A benchtop spice mill stands as one column on a round base, through which the motor's fan draws its air.

- Datum: the level on which the column stands. Its pedestal has four M6 threads at radius 80, at ±36° and ±144° from the control box; a Ø180 sheet jacket surrounds it.
- The fan, Ø126, turns 2 mm above the datum and draws about 24 l/s from below.
- Two capacitors, Ø45 × 94, lie underneath, with axes 28 below the datum and 58 either side of centre. A Ø246 plate, its top 51.2 below the datum, closes the bottom; slots in it, about 65 cm² in all, let in the fan's air.
- Four Ø10 posts lead to the feet, at radius 103, at 60°, 150°, 240° and 330°.
- Cables rise through Ø10 grommets at radius 77, at -18°, -6°, 6° and 90°. Ø4.8 tie mounts sit at radius 82, at 24° and 48°.
- The mill weighs 29 kg. Width: 320 at most.
- Dust and dripping hoses; it must not rust.
- 1,500 a year.

The base has to carry the column, house two capacitors and guide air to the fan. One pan drawn from 1.52 mm 304 sheet does this without seams or paint. Its blank is about √(250² + 4 × 250 × 47) = 331 mm across, only 1.3 times the finished Ø250, so the draw is shallow. At 1,500 a year the tool is worth having.

The middle is raised by 5 mm. The capacitors' tops lie 5.5 below the datum, and a top at the level of the outer ledge, with its underside at 6.5, would foul them.

The air eye is Ø86, smaller than the Ø126 fan. The flat ring left around it shrouds the blades, so air thrown outward cannot slip straight back under them. Eight slots, 7 wide, let more air in through the ledge outside the jacket.

The cable holes lie at radius 77, outside the fan. The posts are welded under the ledge, so the feet load the pan within 45 mm of the pedestal's screws.

CAD program (build123d, mm):

```python
"""Base pan. z = 0 is its lower rim, 52 below the brief's datum; +x points to the control box."""

import math
from build123d import *

CLEARANCE = {3: 3.4, 4: 4.5, 5: 5.5, 6: 6.6, 8: 9, 16: 16.5}  # holes that a thread passes through
BASE_D, BASE_H, BASE_EDGE_R = 250, 47, 5
STEP_AT, STEP_H, STEP_ANGLE, STEP_R = 92, 5, 50, 3  # the raised middle that the jacket stands on
VENT_W, RIM_VENTS = 7, (113, 15, 8)  # radius, arc and number of a ring of slots
FAN_EYE_D = 86
GROMMET_AT, GROMMET_D, RISER_ANGLES = 77, 10, (-18, -6, 6)  # both capacitors' cables and the lid switch's rise here
BASE_T = 1.52
RIB_ANGLE = 36
RIBS = (RIB_ANGLE, -RIB_ANGLE, RIB_ANGLE - 180, 180 - RIB_ANGLE)  # tie rods and base screws lie on these
LEAD_ANGLE = 90
GROMMET_ANGLES = (*RISER_ANGLES, LEAD_ANGLE)  # the lid switch's lead comes down into the base through the last one
MOUNT_AT = 82
MOUNT_ANGLES = (48, 24)
MOUNT_HOLE_D = 4.8
BASE_SCREW_AT = 80


def tan(degrees):
    return math.tan(math.radians(degrees))


def polar(radius, az):
    return radius * math.cos(math.radians(az)), radius * math.sin(math.radians(az))


def outline(*corners):
    """A polygon; a corner's third number rounds it."""
    with BuildSketch() as sketch:
        with BuildLine():
            Polyline(*[c[:2] for c in corners], close=True)
        make_face()
        for c in corners:
            if len(c) > 2:
                fillet(sketch.vertices().sort_by_distance((*c[:2], 0))[0], c[2])
    face = sketch.face()
    return face if face.normal_at().Z > 0 else -face


def half_section(*corners):
    """Radii and heights of a round piece."""
    return Plane.XZ * outline(*corners)


def vents(radius, arc, count):
    with BuildSketch() as ring:
        with PolarLocations(0, count):
            SlotArc(Edge.make_circle(radius, start_angle=-arc / 2, end_angle=arc / 2), VENT_W)
    return ring.sketch


pierced = True

top, r, step_foot = BASE_H + STEP_H, BASE_D / 2, STEP_AT + STEP_H / tan(STEP_ANGLE)
shift = BASE_T * tan(STEP_ANGLE / 2)
outside = [(0, top), (STEP_AT, top, STEP_R + BASE_T), (step_foot, BASE_H, STEP_R), (r, BASE_H, BASE_EDGE_R), (r, 0)]
inside = [(r - BASE_T, 0), (r - BASE_T, BASE_H - BASE_T, BASE_EDGE_R - BASE_T), (step_foot - shift, BASE_H - BASE_T, STEP_R + BASE_T),
          (STEP_AT - shift, top - BASE_T, STEP_R), (0, top - BASE_T)]
with BuildPart() as pan:
    revolve(half_section(*outside, *inside), Axis.Z)
    if pierced:
        with BuildSketch(Plane.XY.offset(top)):
            add(vents(*RIM_VENTS))
            Circle(FAN_EYE_D / 2)
            with Locations(*[polar(BASE_SCREW_AT, a) for a in RIBS]):
                Circle(CLEARANCE[6] / 2)
            with Locations(*[polar(GROMMET_AT, a) for a in GROMMET_ANGLES]):
                Circle(GROMMET_D / 2)
            with Locations(*[polar(MOUNT_AT, a) for a in MOUNT_ANGLES]):
                Circle(MOUNT_HOLE_D / 2)
        extrude(amount=-2 * STEP_H, mode=Mode.SUBTRACT)

result = pan.part
```
